This wheel takes the second reduction of a servo, about 4.8:1, and has to turn round a fixed tower that stands on its own axis. Zero is the underside of its toothed rim.

- Driver: brass, 11 teeth, module 0.3, 20°, shift +0.45, at 9.6 mm centres, from -0.3 to 1.65.
- Tower: 7.0 mm across, top at 3.15.
- Driven pinion: stands on the tower with its end face at 3.2. It has 10 teeth, module 0.4, shift +0.4, turned down to 4.3 mm for the first 1.8 mm.
- Other gears, also at 9.6 mm centres: 7.4 mm across from 1.7 up, and 15.6 mm across from 6.55 up.
- Case walls 8.4 mm from the axis at the nearest.

It carries 88 mN m at stall, in grease. Quantity: 50,000 a year.

The tower sits where a hub would be, so the wheel becomes a hat: a toothed rim at the bottom, a drum over the tower, and a roof that holds the pinion.

At module 0.3 the 9.6 mm centres take 64 teeth in all, so the rim has 53. It is 1.4 mm thick, which keeps it below the gear that starts at 1.7. The drum is 9.2 mm outside and 7.5 mm inside, 0.25 mm clear of the tower all round, and the roof is 1.8 mm thick to match the pinion's turned-down end.

It is C360 brass, turned and hollowed from bar, then broached and hobbed. The broached hole follows the pinion's own teeth with 0.03 mm of press, so 88 mN m is carried by tooth shape and not by friction. A shallow countersink on top centres the pinion as it goes in.

CAD program (FreeCAD, mm):

```python
"""Second wheel."""

import math
import FreeCAD as App
import Part
from FreeCAD import Vector

# module, teeth, shift, tip_d, thin
WHEEL_2 = (0.3, 53, -0.45, 16.2, 0.03)
PINION_2 = (0.4, 10, 0.4, 5.1, 0.01)
PRESSURE_ANGLE = 20
WHEEL_2_T = 1.4
KEY_2_D = 4.3
DRUM_D, DRUM_H, DRUM_BORE, DRUM_DEPTH = 9.2, 5, 7.5, 3.2  # gear 2 is a hat over the motor tower
KEY_PRESS, KEY_ROOT_PLAY = 0.03, 0.12  # each pinion's teeth run on through its wheel as a key
LEAD_IN = 0.2


def polar(radius, angle):
    return Vector(radius * math.cos(angle), radius * math.sin(angle), 0)


def root_d(gear):
    module, teeth, shift, tip_d, thin = gear
    return module * (teeth - 2.5 + 2 * shift)


def toothed(gear, root_play=0.0):
    """The outline of an involute gear, with a tooth on +x."""
    module, teeth, shift, tip_d, thin = gear
    angle, pitch_r = math.radians(PRESSURE_ANGLE), module * teeth / 2
    base_r, tip_r = pitch_r * math.cos(angle), tip_d / 2
    root_r = root_d(gear) / 2 + root_play
    foot_r = max(base_r, root_r + 0.25 * module)
    thickness = module * (math.pi / 2 + 2 * shift * math.tan(angle)) - thin

    def half(radius):
        roll = math.acos(min(1, base_r / radius))
        return thickness / (2 * pitch_r) + math.tan(angle) - angle - math.tan(roll) + roll

    def flank(middle, side):
        return Part.Arc(*(polar(r, middle + side * half(r)) for r in (foot_r, (foot_r + tip_r) / 2, tip_r))).toShape()

    edges, step = [], 2 * math.pi / teeth
    for middle in (k * step for k in range(teeth)):
        edges.append(flank(middle, -1))
        edges.append(Part.Arc(*(polar(tip_r, middle + side * half(tip_r)) for side in (-1, 0, 1))).toShape())
        edges.append(flank(middle, 1))
        edges.append(Part.Arc(polar(foot_r, middle + half(foot_r)), polar(root_r, middle + step / 2), polar(foot_r, middle + step - half(foot_r))).toShape())
    return Part.Face(Part.Wire(edges))


def keyway(pinion, key_d):
    """The toothed hole that a pinion's turned-down end is pressed into."""
    module, teeth, shift, tip_d, thin = pinion
    return toothed((module, teeth, shift, key_d - KEY_PRESS, thin + KEY_PRESS / 2), KEY_ROOT_PLAY)


def key_mouth(key_d):
    """The diameter of the countersink that centres a key in its wheel."""
    return key_d + 0.1


mouth_r = key_mouth(KEY_2_D) / 2
drum = Part.makeCylinder(DRUM_D / 2, DRUM_H)
drum = drum.makeChamfer(LEAD_IN, [e for e in drum.Edges if e.CenterOfMass.z > DRUM_H - 0.01])

wheel = toothed(WHEEL_2).extrude(Vector(0, 0, WHEEL_2_T))
wheel = wheel.fuse(drum).removeSplitter()
wheel = wheel.cut(Part.makeCylinder(DRUM_BORE / 2, DRUM_DEPTH))
wheel = wheel.cut(keyway(PINION_2, KEY_2_D).extrude(Vector(0, 0, DRUM_H)))
wheel = wheel.cut(Part.makeCone(mouth_r - 1, mouth_r, 1, Vector(0, 0, DRUM_H - 1)))

result = wheel
Part.show(result)
```
